A short shaft brings the drive from a belt into a robot's wrist, where a mitre gear turns it through a right angle. Distances run outward from the wrist's centre. The gear has 20 teeth of module 1, a 6 mm bore, a 2 by 2 by 8 mm key with an M3 set screw opposite it, and its back at 20 mm. Two flanged ball bearings, 8 by 16 by 5 mm, have their outer faces at 21 and 42.5 mm and share a sleeve of 16 mm bore. The pulley, with an 8 mm bore and a 3 by 3 by 8 mm key, fills the space from 42.5 to 53 mm. Another shaft points at the same centre, so stay 5 mm short of it. Peak torque is 0.7 N m, reversing, and the gear must not shift along its axis. Quantity: 400 a year.

The shaft is turned from C45 and ground where the bearings sit. It runs from 9 to 53 mm, 44 mm in all.

Between the bearings it keeps a 10.5 mm collar, from 26 to 37.5 mm. Each inner ring is pressed up to it on a journal 0.005 mm over 8 mm, so both bearings have a definite place. The inner journal begins at 20 mm, and its step from 6 to 8 mm is the stop for the gear's back. The step holds the gear only one way: retaining compound in the bore and the gear's set screw keep it from sliding toward the wrist's centre, and the compound also keeps the reversing torque from fretting the slip fit.

The gear's 6 mm stub is the weak spot. With the teeth's mean radius at 8.4 mm, 0.7 N m is 83 N, acting 10.1 mm from the keyway's end: 0.84 N m, or about 50 MPa in bending. C45 bears that easily.

Both ends are a slip fit, 0.02 mm under size, with round-ended keyways 1.2 and 1.8 mm deep. The keys are pressed into them and carry the reversing torque. A centre hole in the pulley's end supports the slender shaft while it is turned.

The model, in CadQuery:

```python
"""Cross shaft."""

import math
import cadquery as cq

LEAD = 0.5

SLIP = 0.02
TIGHT = 0.01
JOURNAL = 0.005  # what a ground journal has over its bearing's bore (k5)

BEVEL_BACK, COLLAR = 20, 1  # from the wrist's centre to a bevel gear's back
SHAFT, SHAFT_COLLAR, BEVEL_BORE = 8, 10.5, 6
BEARING = (SHAFT, 16, 5)
PULLEY_BOSS = 1.5
WRIST_TEETH_Y = 44  # where the teeth of the wrist's pulleys begin
SHAFT_END = 53
CROSS_BEARINGS = (BEVEL_BACK + COLLAR, WRIST_TEETH_Y - PULLEY_BOSS)
BEVEL_SHAFT_FROM = 9
CENTRE_DEPTH = 1.8


def journals(bearings):
    """From and to of a shaft's two ground seats."""
    return [(bearings[0] - COLLAR, bearings[0] + BEARING[2]), (bearings[1] - BEARING[2], bearings[1])]


def keyway(d, z, wide, long, sunk):
    """The round-ended pocket in a shaft that a parallel key is pressed into."""
    return (
        cq.Workplane("YZ", origin=(d / 2 - sunk, 0, z))
        .slot2D(long - TIGHT, wide - TIGHT, 90)
        .extrude(sunk + 0.5)
    )


stub, journal, tail, collar = (BEVEL_BORE - SLIP) / 2, (SHAFT + JOURNAL) / 2, (SHAFT - SLIP) / 2, SHAFT_COLLAR / 2
(z0, z1), (z2, z3) = journals(CROSS_BEARINGS)

# A stub, a journal on each side of a collar, and a slip-fit end.
# Each bearing is pressed up to the collar by its inner ring.
profile = [
    (0, BEVEL_SHAFT_FROM),
    (stub - LEAD, BEVEL_SHAFT_FROM),
    (stub, BEVEL_SHAFT_FROM + LEAD),
    (stub, z0),
    (journal - 0.3, z0),
    (journal, z0 + 0.3),
    (journal, z1),
    (collar, z1),
    (collar, z2),
    (journal, z2),
    (journal, z3 - 0.3),
    (tail, z3),
    (tail, SHAFT_END - LEAD),
    (tail - LEAD, SHAFT_END),
    # The 60 degree centre hole that a slender shaft is turned on.
    (CENTRE_DEPTH * math.tan(math.radians(30)), SHAFT_END),
    (0, SHAFT_END - CENTRE_DEPTH),
]

# Square parallel keys, DIN 6885 A
PULLEY_KEYWAY = keyway(SHAFT, SHAFT_END - 1.5 - 8 / 2, wide=3, long=8, sunk=1.8)
BEVEL_KEYWAY = keyway(BEVEL_BORE, (BEVEL_SHAFT_FROM + BEVEL_BACK) / 2, wide=2, long=8, sunk=1.2)

result = (
    cq.Workplane("XZ")
    .polyline(profile)
    .close()
    .revolve(360, (0, 0), (0, 1))
    .cut(BEVEL_KEYWAY)
    .cut(PULLEY_KEYWAY)
)
```
